- End stop for the downward stroke of a motor-driven carriage. One ring surrounds each of two vertical guide rods.
- Datum: the upper face of the aluminium foot plate.
- The rod is 9.98 mm in diameter and stands in the plate. Round it is a bored seat 18 mm wide and 1.5 mm deep.
- A steel ball bushing comes down the rod. Its end face is flat from 11.4 to 17.6 mm diameter and must halt 13 mm above the datum.
- The ring must not touch the rod's running surface or creep up the rod.
- Load per ring: 76 N at the drive's set limit, 273 N if that limit fails. Approach speed up to 200 mm/s.
- Room temperature, traces of bearing grease.
- Yearly need: 400.

The stop is hit by a hardened bushing beside a ground rod, so it should be softer than both and unaffected by grease. Acetal rod, turned and parted off, does this without a finish.

The ring is 14.5 mm long: 1.5 mm in the seat and 13 mm above the plate, which sets the end of the stroke. Its outside is 18.08 mm for the 18 mm seat. That 0.08 mm of interference holds it down without glue or a screw.

The bore is 10.2 mm, which leaves 0.11 mm a side round the rod before the ring is pressed in. The press fit closes the bore at the seat by up to 0.08 mm, so at least 0.07 mm a side remains. The seat centres the ring, so the rod need not.

The bushing lands on an annulus of π/4 x (17.6² - 11.4²) = 141 mm². Even 273 N gives only 2 MPa there.

The blow at 200 mm/s is harder. The carriage with its load has 2.1 kg, which carries 0.04 J. The motor's rotor and the screw, taken as 0.33 kg cm² and turning at 20 rev/s on a 10 mm lead, carry another 0.26 J. Each ring takes half, 0.15 J. Its stiffness is 2800 MPa x 175 mm² / 14.5 mm = 34 kN/mm, so the blow reaches √(2 x 150 N mm x 34 000 N/mm) = 3.2 kN. With the drive's 273 N on top that is 3.5 kN, or 25 MPa on the annulus, and acetal yields at about 65 MPa. A plain ring is therefore enough, and it fits either way up.

CAD program (CadQuery, mm):

```python
"""Stop ring. z = 0 is its lower face, which lies on the seat's floor, 1.5 mm below the foot plate's upper face."""

import cadquery as cq

FOOT_PLATE_Z = 875
PLATE_T = 10
CARRIAGE_Z = 910
STROKE_DOWN = 12
STOP_RING_BORE, STOP_RING_D, STOP_RING_FIT, STOP_RING_SEAT = 10.2, 18, 0.08, 1.5
STOP_RING_Z = FOOT_PLATE_Z + PLATE_T - STOP_RING_SEAT
STOP_RING_T = CARRIAGE_Z - STROKE_DOWN - STOP_RING_Z

inner = STOP_RING_BORE
outer = STOP_RING_D + STOP_RING_FIT
length = STOP_RING_T

result = cq.Workplane("XY").circle(outer / 2).circle(inner / 2).extrude(length)
```
